This cover closes the left flank of a mobile robot, between the skirts below and an oval column above. A mirrored one closes the right. Origin on the floor under the axle's middle, x forward, y left.

- Skirt's top at z = 263.25: it reaches 300 mm ahead and 242 to the side.
- Column, about x = 28: 212 ahead, 268 behind and 172 to the side at z = 380; 204, 208 and 144 at z = 1020. A soft lip round it, 6 mm wide, covers the gap to the band; sponge fills the seam between the two bands.
- Rear cover, to be lapped over: its face is about 236 mm out at z = 400, 219 at z = 700 and 172 at z = 925. It ends at x = -1 up to z = 808, then at x = -130 up to z = 932. A bite of 16 mm radius in its edge clears the range sensor and its nut.
- Range sensor, M20, at x = 5, z = 444; drain coupling, M16, at x = 18, z = 284. Both look outward.
- A fixing block lies behind the tail at y = 32, z = 944.
- Two small blocks, bonded inside the band at x = 75 and in the nose at y = 70, stand on a deck at z = 268 and are screwed to it from below.
- Wiped daily; liquid must run off. Seams 1.5 mm. 150 a year.

The band has to reach from nose to tail round a column. As a half it slides in from the side and comes off its mould the same way, with 1.5° of draft from the middle plane. The ledge has only about 0.7° near the tail, so the mould must be a female one, from which the ABS shrinks clear.

It is vacuum formed in ABS, with a 3 mm wall. The draw is up to 240 mm deep and about doubles the sheet's area, so the sheet must start about 6 mm thick. That gives 3 mm only on average: the ledge's rounded edge lies deepest in the mould and would come out thinnest, so a plug must first push the warm sheet in. A mould for injection would be too dear for 150 a year.

Its top is a ledge that meets the column with a 1.5 mm gap. The ledge falls from about z = 980 at the back to about 310 at the nose, and slightly outward, so liquid runs off. A 12 mm radius rounds its edge and stiffens the shell.

The rear edge sweeps from z = 345 at the axle up to z = 922 at the tail. Over the rear cover's stepped top it laps by about 7.5 mm or more.

Holes of 20.5 and 16.2 mm take sensor and coupling, square to the wall, and a 4.5 mm hole at the tail takes a screw into the block.

The model, in CadQuery:

```python
"""Left band."""

import math
import cadquery as cq

WALL = 3
SEAM = 1.5
DRAFT = 1.5  # of the covers, from their parting
OVAL = 2.4
WAIST = 264
BAND_ROWS = [(250, 300, 300, 242, 5), (325, 299, 298, 242, 4.8), (400, 295, 292, 241, 4.5), (475, 289, 284, 239, 4.2),
             (550, 281, 274, 236, 4), (625, 272, 262, 232, 3.8), (700, 263, 249, 226, 3.7), (775, 256, 235, 217, 3.6),
             (850, 251, 220, 203, 3.4), (925, 247, 204, 182, 3.2), (1000, 238, 187, 152, 3)]
LEDGE = [(-275, 962), (-225, 982), (-180, 984), (-135, 955), (-86, 914), (-39, 873), (19, 817), (75, 753), (132, 672),
         (177, 592), (212, 516), (243, 447), (272, 380), (292, 328), (316, 262)]  # the band's upper edge from the side
LEDGE_FALL, LEDGE_R = (0.028, 0.021), 12  # the ledge falls away outward, in x and z a mm; its rounded edge
SWEEP = [(0.75, 345), (-7, 395), (-27, 484), (-60, 611), (-83, 679), (-117, 763), (-153, 833), (-191, 884), (-228, 912), (-275, 922)]  # the band's lower edge
COLUMN_X = 28  # the column's widest line
COLUMN_ROWS = [(380, 268, 212, 172, OVAL), (540, 253, 210, 165, OVAL), (700, 238, 208, 158, OVAL), (860, 223, 206, 151, OVAL), (1020, 208, 204, 144, OVAL)]
SONAR_AT = (5, 444)
SONAR_HOLE = 20.5
CAP_AT = (18, 284)
PORT_HOLE = 16.2  # for the drain coupling
COLLAR_SCREW = (-32, 944)  # holds the top of each band (y, z)


def heading(angle):
    """The unit vector at an angle from the nose, seen from above."""
    return cq.Vector(math.cos(math.radians(angle)), math.sin(math.radians(angle)), 0)


def plan_point(t, behind, ahead, half, n):
    """The point of a plan at the angle t from the nose. Each quarter leans in by the draft from both partings."""
    c, s = (math.copysign(abs(round(v, 12)) ** (2 / n), v) for v in (math.cos(t), math.sin(t)))
    length, lean = ahead if c > 0 else behind, math.tan(math.radians(DRAFT))
    return cq.Vector((length - lean * half * abs(s)) * c, (half - lean * length * abs(c)) * s, 0)


def plan_points(behind, ahead, half, n, steps=8):
    """Points at even steps round a plan, anticlockwise from the nose, each with its outward normal."""
    found = []
    for quarter in range(4):
        fine = [plan_point((quarter + (1 - math.cos(k * math.pi / 300)) / 2) * math.pi / 2, behind, ahead, half, n) for k in range(301)]
        run = [0]
        for a, b in zip(fine, fine[1:]):
            run.append(run[-1] + (b - a).Length)
        found.append((fine[0], heading(90 * quarter)))
        for k in range(1, steps):
            s = run[-1] * k / steps
            i = sum(r <= s for r in run) - 1
            way = (fine[i + 1] - fine[i]).normalized()
            found.append((fine[i] + way * (s - run[i]), cq.Vector(way.y, -way.x, 0)))
    return found


def half_wire(points, side):
    """The half of a plan that lies toward side (0 ahead, 90 left, 180 behind, 270 right), closed along its parting."""
    first = (side // 90 - 1) * len(points) // 4
    arc = [points[(first + k) % len(points)] for k in range(len(points) // 2 + 1)]
    ways = [heading(side + turn) * (a - b).Length for turn, a, b in ((DRAFT, arc[0], arc[1]), (180 - DRAFT, arc[-1], arc[-2]))]
    curve = cq.Edge.makeSpline(arc, tangents=ways, parameters=list(range(len(arc))), scale=False)
    return cq.Wire.assembleEdges([curve, cq.Edge.makeLine(arc[-1], arc[0])])


def skin(rows, side, inset=0, x=0):
    """Half of a body lofted through its rows, less inset square to its surface."""
    plans, wires = [plan_points(*row[1:]) for row in rows], []
    for k, row in enumerate(rows):
        below, above = max(k - 1, 0), min(k + 1, len(rows) - 1)
        leans = [(b[0] - a[0]).dot(p[1]) / (rows[above][0] - rows[below][0]) for a, p, b in zip(plans[below], plans[k], plans[above])]
        wires.append(half_wire([p - n * (inset * math.hypot(1, lean)) + cq.Vector(x, 0, row[0]) for (p, n), lean in zip(plans[k], leans)], side))
    return cq.Solid.makeLoft(wires)


def seat(body, start, way):
    """Where a line from inside leaves a body; z points out of its surface and y up."""
    start, way = cq.Vector(*start), cq.Vector(*way)
    inside = cq.Edge.makeLine(start, start + way * 400).intersect(body)
    end = max(inside.Vertices(), key=lambda v: v.Center().dot(way))
    point = end.Center()
    normal = min(body.Faces(), key=lambda f: f.distance(end)).normalAt(point)
    return cq.Plane(point, cq.Vector(0, 0, 1).cross(normal), normal)


def flank_seat(body, x, z):
    return seat(body, (x, -100, z), (0, -1, 0))


def band_holes():
    body = band_skin()
    return [(flank_seat(body, *SONAR_AT), SONAR_HOLE), (flank_seat(body, *CAP_AT), PORT_HOLE), (seat(body, (0, *COLLAR_SCREW), (-1, 0, 0)), 4.5)]


def drill_through(body, holes):
    """Holes (place, diameter) square to a cover's wall."""
    for place, d in holes:
        body = body.cut(cq.Workplane(place).workplane(offset=-3 * WALL).circle(d / 2).extrude(4 * WALL))
    return body


def band_skin(inset=0):
    return skin(BAND_ROWS, 270, inset)


def ledge_line(inset=0):
    """The band's upper edge in the middle plane."""
    line = cq.Edge.makeSpline([cq.Vector(x, 0, z) for x, z in LEDGE])
    spots = [k / 40 for k in range(41)]
    return cq.Edge.makeSpline([line.positionAt(t) + line.tangentAt(t).cross(cq.Vector(0, 1, 0)) * -inset for t in spots])


def under_ledge(inset=0):
    """All that lies under the right half of the ledge."""
    top = ledge_line(inset)
    corners = [top.endPoint(), cq.Vector(330, 0, 200), cq.Vector(-330, 0, 200), cq.Vector(-330, 0, 900), top.startPoint()]
    side_view = cq.Face.makeFromWires(cq.Wire.assembleEdges([top, *(cq.Edge.makeLine(a, b) for a, b in zip(corners, corners[1:]))]))
    outward = cq.Vector(-LEDGE_FALL[0], -1, -LEDGE_FALL[1])
    return cq.Solid.extrudeLinear(side_view.moved(cq.Location(outward * -10)), outward * 300)


def band_body(inset=0):
    """The solid right half of the body under the ledge."""
    return (
        cq.Workplane(obj=band_skin(inset))
        .intersect(cq.Workplane(obj=under_ledge(inset)))
        .edges()
        .filter(lambda e: e.Center().y < -20 and e.Center().z > WAIST)
        .fillet(LEDGE_R - inset)
    )


def column_opening(core):
    """Points seen from above, where the column comes through the right half of the ledge."""
    column = cq.Workplane(obj=skin(COLUMN_ROWS, 270, -SEAM, x=COLUMN_X)).cut(core)
    edges = column.edges().filter(lambda e: e.Center().y < -20).vals()
    line = max(edges, key=lambda e: e.BoundingBox().zlen)
    points = sorted((line.positionAt(k / 40) for k in range(41)), key=lambda p: p.x)
    return [(p.x, p.y) for p in points]


def make_right_band():
    core = band_body(WALL)
    # the right half above the waist, clear of the seams
    room = cq.Workplane("XY").box(800, 400, 800, centered=(True, False, False)).translate((0, -400 - SEAM / 2, WAIST + SEAM / 2))
    # what lies behind the sweep
    behind = (
        cq.Workplane("XZ")
        .spline(SWEEP, tangents=[(0, 1), (-1, 0.1)])
        .lineTo(-330, SWEEP[-1][1])
        .lineTo(-330, 200)
        .lineTo(SWEEP[0][0], 200)
        .close()
        .extrude(300, both=True)
    )
    column = cq.Workplane("XY", origin=(0, 0, COLUMN_ROWS[0][0])).spline(column_opening(core)).close().extrude(700)
    band = band_body().cut(core).intersect(room).cut(behind).cut(column)
    return drill_through(band, band_holes())


part = make_right_band()

result = part.mirror("XZ")
```
